- Closes the end of a welded steel beam and carries an emergency stop button that the patient strikes by hand.
- Beam: 80 x 80 mm tube, 3 mm wall, corners rounded to 5 mm outside. Inside it has a weld bead along one wall, and welding may draw the walls in a little.
- Two 4 mm holes in the beam's underside, 7 mm from its end and 28 mm each side of the middle, are there for fixing.
- Button: 22 mm mounting neck, with a lock ring 27 mm across flats and 6 mm high behind the panel. It sits in the middle.
- Leads to the button come from inside the beam.
- Wiped with disinfectant. 200 a year.

The inside of a welded tube varies, so the cap must be easy to fit to it. Acetal is milled from a block, and the spigot is set for each batch of beams: nominally 73.6 mm square, 0.4 mm under the tube's inside.

Each side of the spigot is hollowed 1.5 mm deep over about 26 mm. It therefore bears only near its corners and clears the weld bead, whichever wall that is on.

The spigot is 14 mm deep, with pilot holes for two tapping screws from below. A hand's blow goes straight into the beam's end through the 80 mm square face plate. The plate is 4 mm thick with a 22.3 mm hole for the button. Behind it a 44 mm pocket leaves room to turn the lock ring.

CAD program (build123d, mm):

```python
"""Beam cap. The beam's end lies on z = 0; z points out of the beam and y down, so the screws enter from the +y side."""

from build123d import *

SIDES = (-1, 1)
BEAM_WALL = 3
BEAD_ROOM = (12, 1.5)
BEAM = 80
BEAM_R = 5
BEAM_CAP, BUTTON_HOLE, BUTTON_ROOM = (4, 14), 22.3, 44  # plate's thickness and spigot's depth; hole for the stop button (IEC 60947-5-1); pocket for its lock ring
ROLL_SCREWS_X = 28


def drilled(holes):
    """What drills and taps take away, for holes of (mouth, direction, diameter, depth[, words])."""
    cutters = []
    for mouth, way, d, depth, *words in holes:
        words = words[0] if words else {}
        core, sink = (d - words.get("pitch", COARSE.get(d, 0)), 0) if "tap" in words else (d, words.get("countersink", 0))
        outline = [(sink / 2, 0), (d / 2, (sink - d) / 2)] if sink else [(d / 2, 0)]
        outline += [(d / 2, words["tap"]), (core / 2, words["tap"])] if words.get("tap", depth) < depth else []
        outline = [(0, -1), (outline[0][0], -1), *outline, (outline[-1][0], depth), (0, depth + 0.3 * core)]
        cutters.append(Plane(mouth, z_dir=way) * Solid.revolve(Face(Wire.make_polygon([(r, 0, z) for r, z in outline])), 360, Axis.Z))
    return cutters


COARSE = {3: 0.5, 4: 0.7, 5: 0.8, 6: 1, 8: 1.25, 10: 1.5}
NY = (0, -1, 0)
ROLL_BLOCK = BEAM - 2 * BEAM_WALL - 0.4
BEAD_FLAT = 14


def block_outline():
    """It bears near its corners only; every side is hollowed for the tube's weld bead, and for walls that welding has drawn in."""
    radius, deep = BEAD_ROOM
    with BuildSketch() as outline:
        RectangleRounded(ROLL_BLOCK, ROLL_BLOCK, BEAM_R)
        with PolarLocations(ROLL_BLOCK / 2 + radius - deep, 4):
            SlotCenterToCenter(BEAD_FLAT, 2 * radius, 90, mode=Mode.SUBTRACT)
    return outline.sketch


BEAM_CAP_HOLES = [((s * ROLL_SCREWS_X, ROLL_BLOCK / 2, -BEAM_CAP[1] / 2), NY, 2.8, 12.5) for s in SIDES]

with BuildPart() as cap:
    with BuildSketch():
        RectangleRounded(BEAM, BEAM, BEAM_R)
        Circle(BUTTON_HOLE / 2, mode=Mode.SUBTRACT)
    extrude(amount=BEAM_CAP[0])
    chamfer(cap.faces().sort_by(Axis.Z)[-1].outer_wire().edges(), 1)
    with BuildSketch():
        add(block_outline())
        Circle(BUTTON_ROOM / 2, mode=Mode.SUBTRACT)
    extrude(amount=-BEAM_CAP[1])
    add(drilled(BEAM_CAP_HOLES), mode=Mode.SUBTRACT)

result = cap.part
```
